A vacuum manifold needs two screw-in connections for its pump and gauge, 400 a year in all. The outer end must mate with KF16 to ISO 2861: 30 mm outside, a 15° back and a 17.2 mm recess, with room behind it for the clamp. The inner end enters an M14 × 0.75 hole whose flat sealing floor lies 14.5 mm below the manifold's face, round a 7.5 mm gas passage. Pumping speed matters, so the passage should not narrow. A hose may pull sideways with 100 N at the flange face; the seal must hold vacuum, also at 70 °C.

The passage sets the bore at 7.5 mm from end to end, and everything else is built round it. The part is turned from 304 bar and electropolished.

The foot stops metal to metal on the hole's floor, where a 1 mm O-ring on its nose is squeezed to 0.75 mm. The thread therefore stays outside the vacuum.

The flange face stands 23 mm from the manifold. Behind the rim, a 10 mm neck runs from 5.5 to 17.3 mm and leaves room for the clamp. At its root, 100 N acts on a 17.5 mm lever: 1,750 N·mm over a section modulus of 67 mm³ gives 26 MPa, low for 304.

A 17 mm collar with six flats, 15 mm across, takes the spanner. It stands 1.3 mm off the manifold, so it cannot touch before the foot seats. The recess is 2.5 mm deep, for the KF centring ring.

CAD program (build123d, mm):

```python
"""Flange stub."""

from math import radians, tan
from build123d import *

PILOT_L = 1.9
RELIEF_L = 1.3
UNDERCUT = 1
BREAK = 0.3
GLAND = 0.75
RING_UNDER, STRETCH = 4, 0.3  # a foot's O-ring is so much smaller than its thread, and clings to its nose
KF_D, KF_RIM, KF_ANGLE, KF_RECESS_D, KF_RECESS_H = 30, 3, 15, 17.2, 2.5  # KF16, ISO 2861
KF_REACH, KF_NECK, KF_HEX, KF_COLLAR_D, KF_HEX_TOP = 23, 10, 15, 17, 5.5
FLANGE_FOOT, FLANGE_DEPTH, KF_BORE = 14, 14.5, 7.5  # tightened to 12 Nm with thread lock


def thread(d, start, end, under=UNDERCUT):
    """Outline of a male thread, chamfered to its root at both ends."""
    return [(d - under, start), (d, start + under / 2), (d, end - under / 2), (d - under, end)]


def foot(d, depth, end=0):
    """Outline of a threaded foot: its nose stops on the pocket's floor and carries the O-ring, so the thread stays in air."""
    nose = d - RING_UNDER + STRETCH
    return [(nose, -depth), (nose, GLAND - depth), (d - UNDERCUT, GLAND - depth), *thread(d, PILOT_L - depth, end)]


def collar(d, start, end, edge=BREAK):
    """Outline of a plain diameter with both edges broken."""
    return thread(d, start, end, 2 * edge)


KF_BACK = KF_REACH - KF_RIM - (KF_D - KF_NECK) / 2 * tan(radians(KF_ANGLE))
FLANGE_LINE = [*foot(FLANGE_FOOT, FLANGE_DEPTH), (FLANGE_FOOT - UNDERCUT, RELIEF_L), *collar(KF_COLLAR_D, RELIEF_L, KF_HEX_TOP),
               (KF_NECK, KF_HEX_TOP), (KF_NECK, KF_BACK), (KF_D, KF_REACH - KF_RIM), (KF_D, KF_REACH)]


def section(line):
    """The half section between an outline and the z axis."""
    with BuildSketch(Plane.XZ) as sketch:
        Polygon((0, line[0][1]), *[(d / 2, z) for d, z in line], (0, line[-1][1]), align=None)
    return sketch.sketch


def flats(across, z):
    """What is cut away round a hexagon."""
    with BuildSketch(Plane.XY.offset(z)) as sketch:
        Circle(across)
        RegularPolygon(across / 2, 6, major_radius=False, mode=Mode.SUBTRACT)
    return sketch.sketch


with BuildPart() as flange:
    revolve(section(FLANGE_LINE), Axis.Z)
    extrude(flats(KF_HEX, 0), KF_HEX_TOP, mode=Mode.SUBTRACT)
    with Locations((0, 0, KF_REACH)):
        CounterBoreHole(KF_BORE / 2, KF_RECESS_D / 2, KF_RECESS_H)

result = flange.part
```
